- Upper bearing of a small servo's output, 200,000 a year.
- Datum: the underside of the housing's retaining lip, on the axis; distances run downward.
- The shaft's aluminium journal is 4.98 mm across and enters from below. It swings 180 degrees at about 500 degrees/s.
- The hub under it is 6.2 mm across, with its top face 1.6 mm down; it needs 0.2 mm of end play.
- The seat is 7.0 mm across and 1.3 mm deep, in polycarbonate (modulus 2,300 MPa). Below it the way widens to 7.1 mm.
- Hoop stress in the housing: under 8 MPa for good.
- Radial load up to 65 N with the servo stalled. Greased, some dust.

A plain ring is enough: at 500 degrees/s the journal slides at only 22 mm/s. Brass runs well on aluminium, and C360 turns and reams cleanly from bar in one holding.

The height is 1.6 − 0.2 = 1.4 mm, which fills the space up to the lip and leaves the hub its play. The bore is 5.0 mm, for 0.02 mm of play. With 1.3 mm of it bearing, 65 N makes 10 MPa.

The outside is 7.02 mm. That press strains the housing by 0.02 / 7, or about 7 MPa, inside the limit. But 0.024 mm of press would reach 8 MPa, so neither part may err toward a tighter fit: the ring is held to 7.02 +0/−0.02 mm, and the seat must be moulded to 7.00 +0.03/−0 mm. If the seat comes out wide, the ring still can't leave, as lip and hub shut it in. A 0.2 mm chamfer leads its upper outer edge into the seat, and a 0.1 mm one in the lower bore leads in the journal.

The part in FreeCAD (millimetres):

```python
"""Bush. Its lower end lies on z = 0, 1.4 mm below the lip's underside, and z runs up toward the lip."""

import FreeCAD as App
import Part
from FreeCAD import Vector

UPPER_SEAM = 16.0
TOWER_TOP = 28.6
PINION_2_L = 3.6
END_PLAY = 0.1
LEAD_IN = 0.1
NOSE_H = 1.3
COLLAR_T = 0.3
GEAR_2_Z = UPPER_SEAM + NOSE_H + COLLAR_T + END_PLAY
OUTPUT_Z = GEAR_2_Z + PINION_2_L + END_PLAY
HUB_TOP = 5.0
OUTPUT_END_PLAY = 0.2  # between hub and bush
BUSH_D = 7.0
BUSH_BORE = 5.0
BUSH_PRESS = 0.02
LIP_T = 0.6
BUSH_Z = OUTPUT_Z + HUB_TOP + OUTPUT_END_PLAY
BUSH_H = TOWER_TOP - LIP_T - BUSH_Z


def rim(shape, radius, z):
    return [
        e
        for e in shape.Edges
        if isinstance(e.Curve, Part.Circle)
        and abs(e.Curve.Radius - radius) < 1e-4
        and abs(e.CenterOfMass.z - z) < 1e-4
    ]


bush = Part.makeCylinder((BUSH_D + BUSH_PRESS) / 2, BUSH_H)
bush = bush.cut(Part.makeCylinder(BUSH_BORE / 2, BUSH_H + 2, Vector(0, 0, -1)))
bush = bush.makeChamfer(2 * LEAD_IN, rim(bush, (BUSH_D + BUSH_PRESS) / 2, BUSH_H))
bush = bush.makeChamfer(LEAD_IN, rim(bush, BUSH_BORE / 2, 0))

result = bush
Part.show(result)
```
